Purpose: fit a narrow camera into a wider bay on a drone, so that it can be tilted by hand and stays put. Origin at the tilt axis, which runs crosswise; z up, mm.

- Bay: 20 wide, between two plates 1.5 thick.
- Camera: a case 14 wide and 14 high, centred on the axis, from 5.5 behind it to 3.5 ahead. It has an M2 thread, 3 deep, in each side on the axis. Lens and rear connector must stay free.
- An M2 screw each side, 7 long, passes through the plate into the camera and clamps the tilt.
- Each plate has an arc slot 2.9 wide, at radius 4.4 above the axis, whose ends limit a 2.4 peg to 40° of travel: from straight above the axis, with the lens level, towards the rear, with the lens up. The camera itself must stop there.
- Decks lie 9.3 above and 15.2 below the axis.
- Load about 1 N in a hard landing; 1,000 a year.

Two loose spacers would fill the bay, but the camera could turn between them and pass the stops. I join them into a yoke. Its flat floor lies against the underside of the case, so camera and yoke turn together and the pegs stop both.

The cheeks are 3 mm thick, which fills the 20 mm bay around the 14 mm case. A 7 mm screw then crosses 1.5 mm of plate and 3 mm of cheek and enters the camera by 2.5 mm. The yoke is only 6 mm long, so lens and connector stay free. The floor is 1.6 mm thick, with rounded outer corners.

The pegs are part of the cheeks and as long as the plates are thick, so they do not stand out. The screw holes through the cheeks would need slides in a mould. Sintering PA12 powder makes it without tools or supports.

CAD program (CadQuery, mm):

```python
"""Camera adapter. A yoke that widens the 14 mm camera to the bay; the pivot is the x axis, the lens looks to -y."""

import cadquery as cq

SIDE_T = 1.5
M2_CLEAR = 2.2
BAY_W = 20
PEG_D = 2.4
PEG_AT = 4.4
CAMERA_W = 14
CAMERA_BACK = 5.5
YOKE_T, YOKE_L, CHEEK_TOP = 1.6, 6, PEG_AT + 1.8

yoke = (
    cq.Workplane("YZ")
    .moveTo(-YOKE_L / 2, -(CAMERA_W / 2 + YOKE_T))
    .lineTo(YOKE_L / 2, -(CAMERA_W / 2 + YOKE_T))
    .lineTo(YOKE_L / 2, CHEEK_TOP - YOKE_L / 2)
    .threePointArc((0, CHEEK_TOP), (-YOKE_L / 2, CHEEK_TOP - YOKE_L / 2))
    .close()
    .extrude(BAY_W / 2, both=True)
    .faces("<Z")
    .edges("|Y")
    .fillet(YOKE_T)
    .cut(cq.Workplane("XY").box(CAMERA_W, 4 * CAMERA_BACK, CAMERA_W))
    .cut(cq.Workplane("YZ").circle(M2_CLEAR / 2).extrude(BAY_W, both=True))
)
for side in (1, -1):
    peg = (
        cq.Workplane("YZ", origin=(side * BAY_W / 2, 0, PEG_AT))
        .circle(PEG_D / 2)
        .extrude(side * SIDE_T)
    )
    yoke = yoke.union(peg)

result = yoke
```
